Accessories slide along two rails under a drone, and something has to stop them at the ends. The rails are carbon tubes, 10 mm outside and 8 mm inside, with sawn ends. The accessory's hooks fit closely round the outside of the tube.

The heaviest load is a 0.28 kg camera gimbal. It bears on two ends at once when the nose points down, and a 3 g jolt makes that about 4 N an end. The rails themselves are held in rubber grommets under the drone, and the part must also stop them from sliding out, against about the same pull. The user pulls the part out by hand to take the gimbal off, then pushes it back, often with cold, wet fingers. It shouldn't scratch hands or bags, and it should keep grit out of the tube. No drilling or gluing of the rails. 8,000 a year.

It has to grip a plain bore, come out by hand and go back many times, which is a job for a soft push-in plug. Moulded TPE also feels safe on a sawn carbon edge.

The spigot is 8.35 mm across for the 8 mm bore, so it is squeezed 0.175 mm a side over 10 mm of length. It is hollow, with walls of about 1.4 mm, so it gives as it goes in and suits tubes at both ends of their tolerance. A 0.5 mm chamfer starts it. Whether the grip holds 4 N when wet has to be tested.

The head is 13 mm across and 2.5 mm thick. It stands 1.5 mm proud of the rail all round, enough to catch a close-fitting hook, the face of a rubber grommet and a fingernail. It is closed, to keep grit out, and its outer edge is rounded to 0.8 mm. The mould parts under the head, and the hollow widens slightly toward its open end for release.

The part in build123d (millimetres):

```python
"""Rail plug."""

from build123d import *

ROD_D = 10
TUBE_WALL = 1
PLUG_D, PLUG_T, PLUG_L, PLUG_BORE = 13, 2.5, 10, 5.4  # the head is the end stop of the gimbal's hooks, and of the rail in its grommets
PLUG_TIGHT, PLUG_EDGE = 0.35, 0.8


def turning(points):
    """Half a section through the z axis, as (radius, z)."""
    with BuildSketch(Plane.XZ) as section:
        Polygon(*points, align=None)
    return section.sketch


def circles_of(part, diameter, *heights):
    """The round edges of that diameter about z, at those heights."""
    return [e for e in part.edges().filter_by(GeomType.CIRCLE) if abs(2 * e.radius - diameter) < 0.001 and any(abs(e.arc_center.Z - z) < 0.001 for z in heights)]


spigot = ROD_D - 2 * TUBE_WALL + PLUG_TIGHT
with BuildPart() as plug:
    revolve(turning([(0, 0), (PLUG_BORE / 2, 0), (PLUG_BORE / 2 + 0.1, -PLUG_L), (spigot / 2, -PLUG_L), (spigot / 2, 0), (PLUG_D / 2, 0), (PLUG_D / 2, PLUG_T), (0, PLUG_T)]), Axis.Z)
    chamfer(circles_of(plug, spigot, -PLUG_L), 0.5)
    fillet(circles_of(plug, PLUG_D, PLUG_T), PLUG_EDGE)

result = plug.part
```
